Two rollers follow a growing roll of film, carried between a pair of swinging arms; design the arm. With its pivot as datum, and distances rearward and up, the roller axles are fixed at (−224, −115) and (−285, −237) mm by 12 mm fitted shoulder screws. A cross stay is fixed at (40, −48) mm by a 16 mm shoulder pin, on which an air cylinder pushes with up to 1.9 kN. The pivot is a 30 mm shaft with an 8 × 7 × 25 mm key, and a set screw must stop the arm from creeping along it. The rollers are 80 mm across, and the arm should stay behind their faces. It swings 46°. A machine has two pairs, so 240 arms are made a year.

Four parallel axes call for a flat plate, so the arm is laser-cut from 20 mm S235. Its outline is drawn taut round bosses of 33 mm radius at the pivot, 29 and 25 mm at the rollers and 18 mm at the stay. All are smaller than the 40 mm radius of the rollers, so the rollers touch the film first.

The cylinder's lever is at most 62.5 mm, which makes 1.9 kN × 62.5 mm = 119 Nm. In the neck, about 62 mm deep, that is only some 10 MPa. The thickness is there for the joints: it gives the fitted screws a long guide, and leaves 6 mm on either side of the M8 set screw that enters through the edge.

Pivot bore, roller holes and pin hole are cut in one set-up, because the rollers lie parallel only if both arms match. The keyway is broached and the arm painted.

The part in build123d (millimetres):

```python
"""Lay-on arm."""

import math
from functools import cache
from build123d import *

def polar(r, angle, about=(0, 0)):
    return (about[0] + r * math.cos(math.radians(angle)), about[1] + r * math.sin(math.radians(angle)))


def heading(a, b):
    return math.degrees(math.atan2(b[1] - a[1], b[0] - a[0]))


key_sizes = {18: (6, 6, 3.5, 2.8), 30: (8, 7, 4, 3.3), 35: (10, 8, 5, 3.3), 38: (10, 8, 5, 3.3), 45: (14, 9, 5.5, 3.8),
             50: (14, 9, 5.5, 3.8), 100: (28, 16, 10, 6.4)}  # DIN 6885: width, height, depth in shaft, depth in hub
journal_d = 30
arm_t = 20
fitted_d = 12
elbow, tip, stay = (-224, -115), (-285, -237), (40, -48)
boss_r = 33
elbow_r = 29
cylinders = {"lay-on": (77, 20, 418, 50, 16, 25, True), "nip": (64, 16, 130, 25, 12, 16, True),
             "hook": (50, 22, 412, 190, 16, 25, False), "lift": (82, 40, 326, 160, 25, 30, False)}
hook_pin_seat = 15  # the shoulders of the hook pins stand in fitted bores
eye_pins = {kind: (cylinders[kind][4], cylinders[kind][5] + sunk) for kind, sunk in (("lay-on", 0), ("nip", 0), ("hook", hook_pin_seat))}
stay_pin = (eye_pins["lay-on"][0], eye_pins["lay-on"][1] + arm_t)


def radial(r, z, angle=90):
    """At radius r from a piece's axis, with z outward."""
    return Location(Plane((*polar(r, angle), z), x_dir=(0, 0, 1), z_dir=(*polar(1, angle), 0)))


standing = (Align.CENTER, Align.CENTER, Align.MIN)


def wrapped(*eyes):
    """The outline drawn taut round circles (u, v, radius), given anticlockwise; one of negative radius presses on it from outside."""
    pairs = list(zip(eyes, eyes[1:] + eyes[:1]))
    normals = [heading(a, b) - math.degrees(math.acos((a[2] - b[2]) / math.dist(a[:2], b[:2]))) for a, b in pairs]
    with BuildSketch() as sketch:
        with BuildLine():
            for (a, b), n, m in zip(pairs, normals, normals[1:] + normals[:1]):
                strand = Line(polar(a[2], n, a), polar(b[2], n, b))
                TangentArc(strand @ 1, polar(b[2], m, b), tangent=strand % 1)
        make_face()
    return sketch.sketch


def boss(spots, d, z0, z1, plane=Plane.XY, mode=Mode.ADD):
    with Locations(*[plane.location * Pos(u, v, min(z0, z1)) for u, v in spots]):
        Cylinder(d / 2, abs(z1 - z0), align=standing, mode=mode)


def drill(spots, d, z0, z1, plane=Plane.XY):
    boss(spots, d, z0, z1, plane, Mode.SUBTRACT)


def block(xs, ys, zs, mode=Mode.ADD):
    with Locations((min(xs), min(ys), min(zs))):
        Box(*(abs(b - a) for a, b in (xs, ys, zs)), align=Align.MIN, mode=mode)


def cross_hole(d, r0, r1, z, angle=90):
    drill(centre, d, r0, r1, Plane(radial(0, z, angle)))


def keyed_bore(d, z0, z1, ease=0, turns=(0,)):
    width, _, _, depth = key_sizes[d]
    drill(centre, d, z0, z1)
    with Locations(*[Rot(0, 0, turn) for turn in turns]):
        block((0, d / 2 + depth), (-(width + ease) / 2, (width + ease) / 2), (z0, z1), Mode.SUBTRACT)


centre = [(0, 0)]


@cache
def make_layon_arm():
    with BuildPart() as part:
        extrude(wrapped((0, 0, boss_r), (*elbow, elbow_r)), arm_t)
        extrude(wrapped((*elbow, elbow_r), (*tip, 25)), arm_t)
        extrude(wrapped((0, 0, boss_r), (*stay, 18)), arm_t)
        keyed_bore(journal_d, 0, arm_t)
        drill([elbow, tip], fitted_d, 0, arm_t)
        drill([stay], stay_pin[0], 0, arm_t)
        cross_hole(8, 0, boss_r, arm_t / 2)
    return part.part


result = make_layon_arm()
```
